Two identical carriers hang under a drone's cross beams, one in the nose and one in the tail, each with a circuit board above and a lower cover below. The datum is the beam's middle and the centreline, with distances outward to nose or tail. Tapped M4 holes in the 50 mm wide beam lie at 30 mm each side, 6 mm inward, and at 104 mm each side, 4 mm outward. The 176 x 60 mm board stands on M3 posts at 83 mm each side, 53 and 103 mm out, and on one more at the centreline, 83 mm out, against the push of its plugs. The cover's M4 screws come from below at 100 mm each side, 34 and 72 mm out. In the tail the cover's corners slant: at the carrier's height their inner faces lie 107.8 mm out at 86 mm each side, and 95.7 mm out at 112 mm. There too a sensor lead passes 20 mm left of centre, 35 mm out. Board, cover and sensors weigh about 1 kg. Make 3,000 a year.

All the fixings lie in one plane, so a flat plate does the job: 2 mm 5052-H32, laser cut and anodised, with no bends.

It cantilevers from the beam. With 10 N acting 78 mm out, the moment at the outer screws is 10 x 74 = 740 N mm; even if only a 30 mm strip at each of the two carries it, that is under 20 MPa, with a sag of about 0.5 mm at most. Two windows of 60 x 50 mm therefore cost little strength and save over a fifth of the mass. Between them a 16 mm strip stays to carry the centre post.

The outer corners are cut back beyond the last cover screws, yet leave metal round the outer posts. With corner points at 86 mm each side they would clear the tail cover's wall by only 0.2 mm, and the 0.25 mm play of the cover's screws in their 4.5 mm holes could use that up. The points therefore lie at 84 mm, which gives 1 mm and still leaves 2.7 mm of metal beside the post's hole.

Holes for clinch nuts take the cover's screws from below, so nobody has to reach into the bay to hold a nut. The 14 mm lead hole is cut in every plate, though only the tail needs it, so one part serves both ends.

CAD program (build123d, mm):

```python
"""Shelf."""

from functools import cache
from math import radians, tan
from build123d import *

SIDES = (1, -1)  # left, right
CLEAR = {3: 3.4, 4: 4.5, 5: 5.5, 6: 6.6}  # clearance holes
CLINCH = 5.4


def grid(a, b, x=0, y=0):
    """The four corners, a and b to each side of (x, y)."""
    return [(x + i * a, y + j * b) for j in SIDES for i in SIDES]


SHELF_SCREWS = [(-104, 4), (-30, -6), (30, -6), (104, 4)]
DECK_T = 2
TUB_SCREWS = [(100, 34), (-100, 34), (100, 72), (-100, 72)]
ALTIMETER_LEAD = (20, -12)
CUT = Mode.SUBTRACT


def rect(w, h, r=0, x=0, y=0):
    return outline([(x - w / 2, y - h / 2), (x + w / 2, y - h / 2), (x + w / 2, y + h / 2), (x - w / 2, y + h / 2)], r)


def outline(corners, r=0):
    """A polygon, its corners rounded by r or by a third number of their own."""
    flat = [corner[:2] for corner in corners]
    turn = sum(a[0] * b[1] - a[1] * b[0] for a, b in zip(flat, flat[1:] + flat[:1]))
    face = Face(Wire.make_polygon(flat if turn > 0 else flat[::-1]))
    for x, y, radius in ((*corner, r)[:3] for corner in corners):
        if radius:
            face = face.fillet_2d(radius, [face.vertices().sort_by_distance((x, y, 0))[0]])
    return face


def both_sides(half):
    """Corners for +x, completed by their mirror images."""
    return half + [(-x, *rest) for x, *rest in half[::-1]]


def pad(sketch, start, end, draft=0, on=Plane.XY, mode=Mode.ADD):
    """Extrudes a sketch between two heights over a plane; with draft it narrows toward the end."""
    prism = Solid.extrude(sketch.face(), (0, 0, end - start))
    if draft:
        prism = prism.draft(prism.faces() - prism.faces().filter_by(Plane.XY), Plane.XY, draft if end > start else -draft)
    add((on.location if isinstance(on, Plane) else on) * Pos(Z=start) * prism, mode=mode)


def pocket(sketch, start, end, draft=0, on=Plane.XY):
    pad(sketch, start, end, draft, on, CUT)


def bosses(d, centres, start, end, draft=0, on=Plane.XY, mode=Mode.ADD):
    """Round pads, d across at the start."""
    frame, length = on.location if isinstance(on, Plane) else on, abs(end - start)
    boss = Solid.make_cone(d / 2, d / 2 - length * tan(radians(draft)), length) if draft else Solid.make_cylinder(d / 2, length)
    add([frame * Pos(x, y, start) * Rot(X=180 * (end < start)) * boss for x, y in centres], mode=mode)


def holes(d, centres, start, end, draft=0, on=Plane.XY):
    bosses(d, centres, start, end, draft, on, CUT)


BOARD_Y = 78
BOARD_SCREWS = grid(83, 25)
BOARD_POSTS = [(x, y + BOARD_Y) for x, y in BOARD_SCREWS + [(0, 5)]]  # the fifth backs the board against the push of its plugs


@cache
def make_shelf():
    with BuildPart() as shelf:
        pad(outline(both_sides([(112, -12), (112, 84), (84, 108)]), 5), 0, DECK_T)  # 1 mm clear of the tail cover's slanting corners
        for side in SIDES:
            pocket(rect(60, 50, 8, side * 38, 68), 0, DECK_T)
        holes(14, [(ALTIMETER_LEAD[0], 33)], 0, DECK_T)
        holes(CLEAR[4], SHELF_SCREWS, 0, DECK_T)
        holes(CLEAR[3], BOARD_POSTS, 0, DECK_T)
        holes(CLINCH, TUB_SCREWS, 0, DECK_T)
    return shelf.part


result = make_shelf()
```
